- Lower housing of a robot vacuum's dock: it forms the bay for the robot's nose and carries the dust canister.
- Datum: floor, dock's centre line; y runs toward the wall, z up.
- Ramp below: its base top is at z = 26, with fixing points at (-28, 172), (70, 172), (-41, 272) and (31, 272). Its raised part climbs at 5° and ends at y = 158, z = 42.9, where the bay's floor carries it on.
- Canister above: seam at z = 254.5, outline 200 wide from y = 115.5 to 284.5; fixing points at (±72, 150) and (±84, 214), z = 172. A light's bezel in its front, 59 × 12 and centred at z = 258.8, reaches 1.7 below the seam.
- A blower pod hangs from the canister at (14, 222): 75 across from z = 155, 112 from z = 206.
- The robot, 335 across, enters from the front, 5° nose up, as far as y = 173 and z = 118.
- An infrared-clear panel closes the bay's back at y = 195 to 226, and is screwed on from below at (±50, 207). Two beacons behind it need separate beams.
- Hands must reach mains plugs from behind, at z = 70 to 150. A cover shuts that opening; it seats at y = 288.5, with screws at x = -46 and 64, z = 80 and 142.
- Load: 30 N when the dock is lifted by its top.
- Mains parts inside; 60,000 a year.

Mains wiring inside calls for flame-retardant ABS, and the yearly number pays for a large injection mould. The bay cuts through the full width, so the upper half overhangs a column 58 mm deep. Walls of 2.4 mm round three sides of that column carry it.

The bay's ceiling is 137.7 mm up at the back and rises 14° to the front. That leaves over 30 mm above the robot, and still clears the pod that hangs from above. The bay's back stays open for the panel, and a thin upright fin there parts the two beams.

The sides lean by 0.6°. The core comes from above and the cavity from below; a front slide forms the bay, and a rear one the 98 × 82 mm hatch for the plugs. Four posts rise from the ceiling to meet the canister at z = 172. The bay's edge has a 1 mm bevel.

The part in CadQuery (millimetres):

```python
"""Tower."""

import math
import cadquery as cq

DRAFT = 0.6  # on every moulded wall; the tower's sides lean by it too
PILOT, CLEAR = 2.3, 3.2  # holes for 2.9 thread-forming screws
SMALL_PILOT = 1.7
SLOPE = 5
TRACK_Z = 29.1
SKIN = 2.4
RAMP_END = 158
TOWER_HALF, TOWER_FRONT, TOWER_BACK, TOWER_BOW, TOWER_CORNERS, TOWER_BOTTOM = 100, 115.5, 284.5, 300, (30, 25), 1.5
SEAM = 254.5
FOOT_NOTCH = (211, 3.5)
RECESS_EDGE = 1
RECESS_BACK = 226
CEILING_Z = 137.7
CEILING_RISE = 0.25
LIGHT_Z = 258.8
BEZEL = (59, 12)
BASE_Z, TOWER_SPLIT, TOWER_SCREWS, PANEL_SCREWS = 26, 50, ((-28, 172), (70, 172), (-41, 272), (31, 272)), ((-50, 207), (50, 207))
CANISTER_SCREWS, CANISTER_JOINT = ((-72, 150), (72, 150), (-84, 214), (84, 214)), 172
HATCH = (-40, 58, 70, 152)
COVER_Y = 288.5
COVER_SCREWS = ((-46, 80), (-46, 142), (64, 80), (64, 142))
BEACON_Z = 78
BEAM_FIN = 199


def polar(r, angle, about=(0, 0)):
    return about[0] + r * math.cos(math.radians(angle)), about[1] + r * math.sin(math.radians(angle))


def tan(angle):
    return math.tan(math.radians(angle))


def tower_plan(z, grow):
    """A rounded square whose front is an arc."""
    front_r, back_r = TOWER_CORNERS
    lean = math.degrees(math.asin((TOWER_HALF - front_r) / (TOWER_BOW - front_r)))
    nose = polar(TOWER_BOW - front_r, lean - 90, (0, TOWER_FRONT + TOWER_BOW))
    tail = (TOWER_HALF - back_r, TOWER_BACK - back_r)
    front = [polar(front_r + grow, a, nose) for a in (lean - 90, lean / 2 - 45, 0)]
    back = [polar(back_r + grow, a, tail) for a in (0, 45, 90)]
    front_left = [(-x, y) for x, y in reversed(front)]
    back_left = [(-x, y) for x, y in reversed(back)]
    return (
        cq.Workplane("XY", origin=(0, 0, z))
        .moveTo(*front[0])
        .threePointArc(front[1], front[2])
        .lineTo(*back[0])
        .threePointArc(back[1], back[2])
        .lineTo(*back_left[0])
        .threePointArc(back_left[1], back_left[2])
        .lineTo(*front_left[0])
        .threePointArc(front_left[1], front_left[2])
        .threePointArc((0, TOWER_FRONT - grow), front[0])
        .close()
        .val()
    )


def tower_prism(z0, z1, inset=0):
    """The tower's outline, which is true at the seam and widens upward."""
    plans = [tower_plan(z, (z - SEAM) * tan(DRAFT) - inset) for z in (z0, z1)]
    return cq.Workplane(obj=cq.Solid.makeLoft(plans, True))


def post(at, d, z0, z1):
    """A round boss or cored hole, d across at its tip z1, and wider toward its root z0."""
    height = abs(z1 - z0)
    root, tip = d / 2 + height * tan(DRAFT), d / 2
    low, high = (root, tip) if z1 > z0 else (tip, root)
    return cq.Solid.makeCone(low, high, height, cq.Vector(*at, min(z0, z1)), cq.Vector(0, 0, 1))


def pilot(at, d, mouth, bottom):
    """A cored hole for a thread-forming screw: d across where the thread bites, and narrowing with the draft."""
    return post(at, d - 2 * (abs(bottom - mouth) - 4) * tan(DRAFT), mouth, bottom)


def track_z(y):
    return TRACK_Z + y * tan(SLOPE)


def ceiling_z(y):
    return CEILING_Z + (RECESS_BACK - y) * CEILING_RISE


def recess(grow=0, back=RECESS_BACK):
    """The bay that the robot's nose enters."""
    return (
        cq.Workplane("YZ", origin=(-120, 0, 0))
        .polyline([
            (90, track_z(90) - grow),
            (back, track_z(back) - grow),
            (back, ceiling_z(back) + grow),
            (90, ceiling_z(90) + grow),
        ])
        .close()
        .extrude(240)
    )


def front_block(back, height):
    """A drafted block that clears the tower's foot from the front as far as back."""
    return (
        cq.Workplane("XY", origin=(0, (80 + back) / 2, 0))
        .rect(240, back - 80)
        .extrude(height, taper=DRAFT)
    )


bay = (
    recess()
    .edges(cq.selectors.NearestToPointSelector((0, RECESS_BACK, track_z(RECESS_BACK))))
    .fillet(9)
    .edges(cq.selectors.NearestToPointSelector((0, RECESS_BACK, ceiling_z(RECESS_BACK))))
    .fillet(4)
)
tower = tower_prism(TOWER_BOTTOM, SEAM).cut(bay)

# the bay's bevelled edge, and the step in the foot of each side
tower = (
    tower.edges("not |X")
    .filter(lambda e: 35 < e.Center().z < 170 and e.Center().y < RECESS_BACK + 1)
    .chamfer(RECESS_EDGE)
)
bezel = (
    cq.Workplane("XZ", origin=(0, 125, LIGHT_Z))
    .slot2D(BEZEL[0] + 0.3, BEZEL[1] + 0.3)
    .extrude(25)
)
tower = tower.cut(front_block(RAMP_END + 0.8, 60)).cut(front_block(*FOOT_NOTCH)).cut(bezel)

# upper and lower room, with bosses for the ramp's and the panel's screws
upper_room = tower_prism(TOWER_SPLIT, SEAM + 1, SKIN).cut(recess(SKIN, RECESS_BACK - 0.5))

foot_inset = (TOWER_SPLIT - SEAM) * tan(DRAFT) - SKIN
foot = cq.Workplane(
    obj=cq.Solid.makeLoft(
        [tower_plan(TOWER_SPLIT, foot_inset), tower_plan(0, foot_inset + TOWER_SPLIT * tan(DRAFT))], True
    )
).cut(recess(SKIN, RECESS_BACK - 0.5))
for at in TOWER_SCREWS:
    foot = foot.cut(post(at, 6.2, TOWER_SPLIT, BASE_Z))
rib_height = TOWER_SPLIT - BASE_Z - 2
narrowing = 2 * rib_height * tan(DRAFT)
for x, y in TOWER_SCREWS[2:]:
    rib = (
        cq.Workplane("XY", origin=(x, y + 5.5, TOWER_SPLIT))
        .slot2D(9, 2, 90)
        .workplane(offset=-rib_height)
        .slot2D(9 - narrowing, 2 - narrowing, 90)
        .loft(ruled=True)
    )
    foot = foot.cut(rib)
for at in PANEL_SCREWS:
    foot = foot.cut(post(at, 7, TOWER_SPLIT, 44))

tower = tower.cut(upper_room).cut(foot)
for at in TOWER_SCREWS:
    tower = tower.cut(pilot(at, PILOT, BASE_Z, 41 if at[1] < RECESS_BACK else 48))
tower = tower.cut(
    cq.Workplane("XY", origin=(0, 0, 40)).pushPoints(PANEL_SCREWS).circle(CLEAR / 2).extrude(10)
)

# posts for the canister, the hatch with bosses for its cover, and the fin between the beacons
for at in CANISTER_SCREWS:
    tower = tower.union(cq.Workplane(obj=post(at, 6.2, 130, CANISTER_JOINT)).cut(recess(1)))
for at in CANISTER_SCREWS:
    tower = tower.cut(pilot(at, PILOT, CANISTER_JOINT, max(ceiling_z(at[1]) + 4.5, 150)))

x0, x1, z0, z1 = HATCH
hatch = (
    cq.Workplane("XZ", origin=((x0 + x1) / 2, 290, (z0 + z1) / 2))
    .rect(x1 - x0, z1 - z0)
    .extrude(12)
    .edges("|Y")
    .fillet(4)
)
tower = tower.cut(hatch)

boss_root = TOWER_BACK - 2.6
boss_length = COVER_Y - boss_root
for x, z in COVER_SCREWS:
    tower = tower.union(
        cq.Workplane(
            obj=cq.Solid.makeCone(
                2.6,
                2.6 - boss_length * tan(DRAFT),
                boss_length,
                cq.Vector(x, boss_root, z),
                cq.Vector(0, 1, 0),
            )
        )
    )

back = RECESS_BACK - 0.5
fin_side = (
    cq.Workplane("YZ")
    .polyline([
        (BEAM_FIN, track_z(BEAM_FIN) - 1),
        (back, track_z(back) - 1),
        (back - 0.5, BEACON_Z + 15),
        (BEAM_FIN, BEACON_Z + 13),
    ])
    .close()
    .extrude(2, both=True)
)
fin = (
    cq.Workplane("XY", origin=(0, 0, 44))
    .polyline([(-1.1, BEAM_FIN), (1.1, BEAM_FIN), (1.4, back + 2), (-1.4, back + 2)])
    .close()
    .extrude(56, taper=DRAFT)
    .intersect(fin_side)
)
tower = tower.union(fin)
tower = tower.cut(
    cq.Workplane("XZ", origin=(0, 290, 0)).pushPoints(COVER_SCREWS).circle(SMALL_PILOT / 2).extrude(12)
)

result = tower
```
